This piece turns a gearbox's rotation into the push that raises a vehicle's deck.

Measure from the gearbox's output face. That face has a 40 mm pilot bore, 6 mm deep, and M6 threads at 45° steps on a 63 mm circle, except at 0°, where the crank pin stands. The 20 mm pin is pressed in 29 mm off the axis, and its collar seats 25 mm from the output face. The connecting rod runs on it just beyond.

A ball bearing, 90 x 115 x 13 mm, surrounds the crank. Its inner ring lies between 9.2 and 22.2 mm and turns under the load, while its outer ring floats in a housing.

The rod pushes with up to 12 kN. Torque is 285 Nm in normal work and 500 Nm at the motor's peak. The crank swings 145° and back. 200 a year.

A disc with a ring of holes is quickest turned, then drilled and reamed. C45 is strong enough and holds a bearing seat well.

The disc is 25 mm thick, so that the pin's collar lands where the rod needs it. A 39.96 mm pilot, 4 mm high, centres it in the gearbox.

Because the bearing's inner ring turns under the load, a loose fit would creep. The seat is therefore 90.02 mm, a light press fit, and ends at 22.2 mm in a shoulder 96 mm across, against which the ring is pressed home. The pin's hole leaves 6 mm of steel to the seat.

Seven M6 screws hold the crank, since the pin's hole takes the eighth place. Their heads sink 7 mm, clear of the rod. Friction has to pass the torque: 7 x 16 kN x 0.15 x 31.5 mm = 530 Nm. That covers the peak only with class 12.9 screws, fully tightened.

The part in build123d (millimetres):

```python
"""Crank."""

import math
from collections import namedtuple
from build123d import *

CLEAR = {3: 3.4, 4: 4.5, 5: 5.5, 6: 6.6, 8: 9, 10: 11}  # clearance holes
LEAD_IN = 0.5
PLAY = 0.2  # keeps the bearing's outer ring off the step in its housing
COUNTERBORE_M6 = (11, 7)
X = Vector(1, 0, 0)
Z = Vector(0, 0, 1)
PIN_D = 20
THROW = 29
CRANK_D = 96
CRANK_T = 25
CRANK_PCD, CRANK_PILOT = 63, (40, 4)  # ISO 9409-1-63 flange
CRANK_BEARING = (90, 115, 13)
CRANK_BEARING_Z = 9
CRANK_SEAT = CRANK_BEARING[0] + 0.02  # k5, as the inner ring turns under the load


def around(r, degrees, about=(0, 0)):
    return about[0] + r * math.cos(math.radians(degrees)), about[1] + r * math.sin(math.radians(degrees))


def ring_of(pcd, count, first=0, about=(0, 0)):
    return [around(pcd / 2, first + 360 * k / count, about) for k in range(count)]


def outline(points, r=0):
    """A polygon with rounded corners; a third number in a point is that corner's own radius."""
    corners = [p[:2] for p in points]
    turning = sum(a[0] * b[1] - a[1] * b[0] for a, b in zip(corners, corners[1:] + corners[:1]))
    with BuildSketch() as sketch:
        Polygon(*(corners if turning > 0 else corners[::-1]), align=None)
        for p in points:
            if radius := (p[2] if len(p) > 2 else r):
                fillet(sketch.vertices().sort_by_distance((p[0], p[1], 0))[0], radius)
    return sketch.sketch


def facing(at, out, x_dir=None):
    """The plane at a point whose z points along out."""
    return Plane(at, x_dir=x_dir or (X if abs(Vector(out).X) < 1e-6 else Z.cross(Vector(out))), z_dir=out)


def turned(profile):
    """A half section (r, z), to revolve about z."""
    return Plane.XZ * outline(profile)


Drilled = namedtuple("Drilled", "at along d depth tap thread ream sink together", defaults=(0, 0, False, 0, False))


def drilled(at, along, d, depth, sink=0):
    return Drilled(Vector(at), along, d, depth, sink=sink)


def reamed(at, along, d, depth, lead_in=LEAD_IN):
    return Drilled(Vector(at), along, d, depth, ream=True, sink=d + 2 * lead_in)


def drill(holes):
    """Cuts listed holes into the part that is being built."""
    cutters = []
    for h in holes:
        r, mouth = h.d / 2, (h.tap or h.d) / 2
        section = [(0, -0.2), (h.sink / 2 + 0.2, -0.2), (mouth, h.sink / 2 - mouth)] if h.sink else [(0, -0.2), (mouth, -0.2)]
        section += [(mouth, h.thread), (r, h.thread)] if h.tap else []
        section += [(r, h.depth), (0, h.depth + r / math.tan(math.radians(59)))]
        face = Face(Wire.make_polygon([(a, 0, b) for a, b in section]))
        cutters.append(facing(h.at, h.along) * Solid.revolve(face, 360, Axis.Z))
    add(cutters, mode=Mode.SUBTRACT)


def crank_screws():
    return ring_of(CRANK_PCD, 8)[1:]


def crank_holes():
    return [reamed((THROW, 0, CRANK_T), -Z, PIN_D, CRANK_T + CRANK_PILOT[1] + 2)] + [drilled((*p, CRANK_T), -Z, CLEAR[6], CRANK_T + 1) for p in crank_screws()]


r, pilot, c = CRANK_D / 2, CRANK_PILOT[0] / 2 - 0.02, LEAD_IN
seat, shoulder = CRANK_SEAT / 2, CRANK_BEARING_Z + CRANK_BEARING[2] + PLAY
with BuildPart() as part:
    revolve(turned([(0, -CRANK_PILOT[1]), (pilot - c, -CRANK_PILOT[1]), (pilot, c - CRANK_PILOT[1]), (pilot, 0), (seat - c, 0), (seat, c), (seat, shoulder), (r, shoulder),
                    (r, CRANK_T - c), (r - c, CRANK_T), (0, CRANK_T)]), Axis.Z)
    drill(crank_holes())
    with Locations(*[(*p, CRANK_T) for p in crank_screws()]):
        Hole(COUNTERBORE_M6[0] / 2, COUNTERBORE_M6[1])

result = part.part
```
